- This member runs forward from a leg's foot and carries the front castor of a mobile conveyor robot.
- Datum: the leg's front face, the rail's underside and its outer side. The leg is 76.2 mm wide.
- On a line 19 mm from the outer side: a post stands on the rail at 184.15 mm, with an M8 thread in its end; the castor's M12 stem comes up at 520.7 mm, and its nut sits on a steel plate, 36 mm across the slot, 50 mm along it and 6.35 mm thick.
- On a line 57 mm from the outer side: two M8 screws hold a beam on top, at 241.3 and 355.6 mm.
- Corner brackets join the top to the leg on both lines, 19 mm from the end, and to the post's rear face, at 146 mm.
- Load: 700 N up at the castor, whose wheel trails by 40 mm in any direction.
- A scanner looks across 72 mm above the underside; castor nut and stem must stay below that.
- One rail for each side of the robot: 200 a year, preferably one part for both.

The castor works on an overhang of 520.7 − 184.15 + 40 = 377 mm from the post, so the rail sees 264 N m. A double T-slot profile laid flat offers about 7.5 cm³ at its counterbores. That gives 35 MPa, well inside 6063-T6. Flat, it is only 38.1 mm high, which leaves 34 mm below the scan plane for the steel plate and the castor's nut and stem. Its two slot rows fall on the two fixing lines.

It is sawn to 558.8 mm, 38 mm beyond the stem. The castor gets a plain 13 mm hole; the plate under its nut takes the force past the slot's 3.3 mm lips.

The three M8 holes are counterbored 14 mm wide and 11.5 mm deep from both faces. This leaves 15 mm of core between the seats, and a head can enter from either face. Turned over, the same rail therefore serves the other side of the robot.

The part in CadQuery (millimetres):

```python
"""Low rail. Its +x cell lies outward; it is counterbored from both faces, and so serves on either side.

z runs forward from the leg's front face. x and y count from the middle of the section: the outer side is x = 38.1,
and the underside is y = 19.05 on one side of the robot and y = -19.05 on the other.
"""

import cadquery as cq

CLEAR = {3: 3.4, 4: 4.5, 5: 5.5, 6: 6.6, 8: 9, 12: 13}
GRID = 38.1
HALF = GRID / 2
SLOT, LIP, SLOT_DEPTH, SLOT_ROOM, SLOT_FLOOR = 8.2, 3.3, 11, 21, 12.6
CORE_BORE, PROFILE_RADIUS, PROFILE_WALL = 6.8, 3, 2.2
BOLT_SEAT = 11.5
BOLT_BORE = 14
FRAME_LENGTH = 596.9
POST_Y = 222.25
BEAM_Y = 247.65
BEAM_BOLTS = (31.75, 146.05)
FRONT_CASTOR_Y = FRAME_LENGTH - GRID


def both_sides(half):
    """The corners of a right half, followed by their mirror images."""
    return half + [(-x, y) for x, y in half[::-1]]


def profile(cells, length):
    """One or two cells of T-slot profile side by side along x."""
    centres = [((k - (cells - 1) / 2) * GRID, 0) for k in range(cells)]
    floor, web = HALF - SLOT_DEPTH, (SLOT_ROOM - SLOT_FLOOR) / 2
    slot = (
        cq.Workplane("XY")
        .polyline(both_sides([(SLOT / 2, HALF + 1), (SLOT / 2, HALF - LIP), (SLOT_ROOM / 2, HALF - LIP),
                              (SLOT_ROOM / 2, floor + web), (SLOT_FLOOR / 2, floor)]))
        .close()
        .extrude(length)
    )
    void, skin = 4.2, HALF - PROFILE_WALL
    neck = HALF - SLOT_ROOM / 2 - PROFILE_WALL
    room = (
        cq.Workplane("XY")
        .polyline(both_sides([(neck, skin), (neck, SLOT_ROOM / 2), (SLOT_DEPTH, SLOT_FLOOR / 2),
                              (SLOT_DEPTH, -SLOT_FLOOR / 2), (neck, -SLOT_ROOM / 2), (neck, -skin)]))
        .close()
        .extrude(length)
    )
    cores = cq.Workplane("XY").pushPoints(centres).circle(CORE_BORE / 2).extrude(length)
    corners = (
        cq.Workplane("XY")
        .rarray(cells * GRID - 2 * PROFILE_WALL - void, 2 * skin - void, 2, 2)
        .rect(void, void)
        .extrude(length)
    )

    body = (
        cq.Workplane("XY")
        .rect(cells * GRID, GRID)
        .extrude(length)
        .edges("|Z")
        .fillet(PROFILE_RADIUS)
        .cut(cores)
        .cut(corners)
    )
    slots = [(c, a) for c in centres for a in (0, 180)] + [(centres[0], 90), (centres[-1], -90)]
    for (x, y), angle in slots:
        body = body.cut(slot.rotate((0, 0, 0), (0, 0, 1), angle).translate((x, y, 0)))
    if cells == 2:
        body = body.cut(room)
    return body


# x and z of the holes
LOW_RAIL_BOLTS = [(HALF, POST_Y - GRID)] + [(-HALF, BEAM_Y + y - GRID) for y in BEAM_BOLTS]
LOW_RAIL_STEM = (HALF, FRONT_CASTOR_Y - GRID)

near_face = cq.Workplane("XZ", origin=(0, -HALF, 0))
far_face = cq.Workplane("XZ", origin=(0, HALF, 0))

rail = (
    profile(2, FRAME_LENGTH - GRID)
    .copyWorkplane(near_face)
    .pushPoints(LOW_RAIL_BOLTS)
    .cboreHole(CLEAR[8], BOLT_BORE, BOLT_SEAT)  # the heads bear on the profile's core
    .copyWorkplane(far_face)
    .pushPoints(LOW_RAIL_BOLTS)
    .circle(BOLT_BORE / 2)
    .cutBlind(BOLT_SEAT)
    .copyWorkplane(near_face)
    .pushPoints([LOW_RAIL_STEM])
    .hole(CLEAR[12])
)

result = rail
```
